Inside the robot's ABS cover, liquids stand at the rear and electronics in front. This part is the barrier between them. Water-based disinfectant or alcohol may splash its rear face.

Measure from the deck's top at the robot's middle. The cover's inner sides are 316 mm apart and upright to 326 mm. They then lean inward at 35 degrees, with 6 mm inner bend radii, to a flat underside at 350 mm. The cover is lifted off for service and takes the barrier with it. Against the deck there will be a foam strip, 8 mm wide and 6 mm thick, to be squeezed by about 30%.

Two things pass through:
- a dose pump's 28 mm motor, 95 mm to the left and 119 mm up, with M3 screws 48.5 mm apart on a level line; the pump weighs 95 g and hangs here, with its head on the rear face and a foam gasket between, which hugs the motor;
- an M12 cable gland, 7.5 mm to the left and 274 mm up.

Five a year.

The barrier leaves with the cover, so it is cemented to the cover and only pressed against the deck. That calls for ABS, which bonds to the cover with solvent. A 2 mm sheet is enough for splashes and a 95 g pump.

The outline follows the cover's inside: 316 mm wide, then in at 35 degrees, with 6 mm corners to suit the bends. The wall starts 4.2 mm above the deck, which squeezes the 6 mm foam by 30%. A bare 2 mm edge would cut into the strip, so the bottom is turned forward into a 12 mm foot that covers its full 8 mm.

The holes are 29 mm for the motor, 3.4 mm for its two screws and 12.2 mm for the gland. Laser cutting gives outline and holes together, and the one straight bend is made hot over a form.

CAD program (CadQuery, mm):

```python
"""Splash wall. The origin is in the middle of its lower edge, on the rear face, 4.2 mm above the deck. x runs up the wall, y to the robot's right and z forward. Its edge follows the inside of the side panels."""

from math import radians, tan
import cadquery as cq

CLEAR = {2.2: 2.5, 2.5: 2.8, 3: 3.4, 3.5: 3.9, 4: 4.5, 6: 6.6}
DECK_T = 12
DECK_Z = 159
DECK_TOP = DECK_Z + DECK_T
COVER_W = 320
COVER_TOP = 526
SIDE_T = 2
LID_T = 3
SHOULDER_Z = 498
BEVEL = 35
PANEL_BEND_R = 6
LID_Z = COVER_TOP - LID_T
HOSE_X = 7.5
SPLASH_FOOT = 12
SEAL_GAP = 4.2
SPLASH_Z = DECK_TOP + SEAL_GAP
SPLASH_W, SPLASH_H = COVER_W - 2 * SIDE_T, LID_Z - SIDE_T - SPLASH_Z
GLAND_Z = 445
GLAND_HOLE = 12.2
DOSER_X = 95
DOSER_Z = 290
DOSER_HOLE = 29
DOSER_EARS = 48.5


def fold(height, foot, thickness, radius, half_width):
    """A sheet along x with a foot that is bent up to z, with this inner radius."""
    bend = thickness + radius
    return (
        cq.Workplane("XZ")
        .moveTo(height, 0)
        .lineTo(bend, 0)
        .tangentArcPoint((0, bend), relative=False)
        .lineTo(0, foot)
        .lineTo(thickness, foot)
        .lineTo(thickness, bend)
        .tangentArcPoint((bend, thickness), relative=False)
        .lineTo(height, thickness)
        .close()
        .extrude(half_width, both=True)
    )


knee = SHOULDER_Z - SIDE_T * tan(radians(BEVEL / 2)) - SPLASH_Z
half, top = SPLASH_W / 2, SPLASH_W / 2 - (SPLASH_H - knee) * tan(radians(BEVEL))
outline = (
    cq.Workplane("XY")
    .polyline([(0, -half), (knee, -half), (SPLASH_H, -top), (SPLASH_H, top), (knee, half), (0, half)])
    .close()
    .extrude(SPLASH_FOOT)
    .edges("|Z and (not <X)")
    .fillet(PANEL_BEND_R)
)

doser = (DOSER_Z - SPLASH_Z, -DOSER_X)
wall = (
    fold(SPLASH_H, SPLASH_FOOT, SIDE_T, SIDE_T, half)
    .intersect(outline)
    .copyWorkplane(cq.Workplane("XY", origin=(0, 0, SPLASH_FOOT)))
    .pushPoints([doser])
    .hole(DOSER_HOLE)
    .pushPoints([(doser[0], doser[1] + side * DOSER_EARS / 2) for side in (-1, 1)])
    .hole(CLEAR[3])
    .pushPoints([(GLAND_Z - SPLASH_Z, -HOSE_X)])
    .hole(GLAND_HOLE)
)

result = wall
```
